Two parallel shafts in the side of a robot's wrist must turn at the same speed and in the same sense. They lie 102 mm apart. The part wanted here links them, halfway between.

Each shaft carries a gear of module 2, 20 teeth, 20° pressure angle. Measured from the floor of the gear case, the teeth run from 2 to 17 mm. On the centre line stands a fixed 15 mm pin, with a boss about 20 mm across and 4 mm high at its foot. A 6202 bearing (35 mm outside, 11 mm wide) sits on the pin against that boss, and the pin's head, 20 mm across, holds it there from the cover's side.

The torque is 25 N m at peak, both ways, at up to 4,340 rpm, in oil. The cover comes off for access from the side away from the floor. 3,000 a year.

Half of 102 mm is 51 mm, so with 20 teeth on each shaft this gear gets 51 − 20 = 31 teeth of module 2. Its own tooth count does not change the ratio, which stays 1:1.

Both meshes push it the same way: 2 × 25 / 0.020 = 2,500 N at peak. The bearing therefore sits inside the gear, under the teeth, where that force tilts it little. The 35 mm seat is bored 0.01 mm under size, since the outer ring turns with the gear and must not creep. A 2 mm lip with a 30 mm bore stops the ring and passes the boss with 5 mm to spare.

The teeth are 15 mm wide, like their mates. Between tooth root and seat 11 mm of steel remains, so the rim does not flex at a pitch-line speed of 9 m/s.

It is 42CrMo4, turned, hobbed and hardened, with the seat finished last.

The part in CadQuery (millimetres):

```python
"""Idler gear between the wrist's two shafts.

z runs along the pin toward the cover. The floor of the gear case is at z = 112, so the teeth run from 114 to 129.
CROSS_END and IDLER_SEAT give such heights with a minus sign.
"""

import math
import cadquery as cq

LEAD = 0.5
SEAT_GRIP = 0.005
PRESSURE_ANGLE, BACKLASH = 20, 0.12
SPUR_MODULE = 2
BEARINGS = {"6002": (15, 32, 9, 21.2), "6004": (20, 42, 12, 27), "6005": (25, 47, 12, 32), "6202": (15, 35, 11, 21.4), "61910": (50, 72, 12, 57), "5007": (35, 62, 36, 45), "5009": (45, 75, 40, 57)}  # ISO 15: bore, outside, width, inner ring
IDLER_TEETH = 31
CROSS_GEAR_W = 15
CROSS_END = -129
IDLER_SEAT = -116


def polar(r, angle):
    return r * math.cos(math.radians(angle)), r * math.sin(math.radians(angle))


def flank(module, teeth, shift=0, backlash=BACKLASH):
    """Radius and half angle of an involute tooth, from its root to its tip."""
    pitch, alpha = module * teeth / 2, math.radians(PRESSURE_ANGLE)
    base, root, tip = pitch * math.cos(alpha), pitch + module * (shift - 1.25), pitch + module * (shift + 1)
    involute = lambda r: math.tan(a := math.acos(min(base / r, 1))) - a
    half = (module * (math.pi / 2 + 2 * shift * math.tan(alpha)) - backlash) / (2 * pitch) + involute(pitch)
    radii = [root, *(max(base, root) + (tip - max(base, root)) * f for f in (0, 0.4, 1))]
    return [(r, math.degrees(half - involute(r))) for r in radii]


def gear(module, teeth, shift, z, backlash=BACKLASH):
    """The outline of a spur gear at height z, with a tooth on +x."""
    steps = flank(module, teeth, shift, backlash)
    outline = cq.Workplane("XY", origin=(0, 0, z))
    for k in range(teeth):
        rise, fall = ([polar(r, k * 360 / teeth + way * a) for r, a in steps] for way in (-1, 1))
        outline = outline.lineTo(*rise[0]) if k else outline.moveTo(*rise[0])
        if steps[1][0] > steps[0][0]:
            outline = outline.lineTo(*rise[1])
        outline = outline.threePointArc(rise[2], rise[3]).lineTo(*fall[3]).threePointArc(fall[2], fall[1])
        if steps[1][0] > steps[0][0]:
            outline = outline.lineTo(*fall[0])
    return outline.close()


def bearing_seat(size, grip=SEAT_GRIP):
    return BEARINGS[size][1] / 2 - grip


CROSS_TEETH_AT = (-CROSS_END - CROSS_GEAR_W, -CROSS_END)
IDLER_BEARING = (-IDLER_SEAT, BEARINGS["6202"][2] - IDLER_SEAT)

start, end = CROSS_TEETH_AT

idler = (
    gear(SPUR_MODULE, IDLER_TEETH, 0, start)
    .extrude(end - start)
    .faces(">Z")
    .workplane(origin=(0, 0, end))
    .cboreHole(2 * 15, 2 * bearing_seat("6202"), end - IDLER_BEARING[0])
    # lead-in for the bearing
    .edges(cq.selectors.NearestToPointSelector((0, 0, end)))
    .chamfer(LEAD)
)

result = idler
```
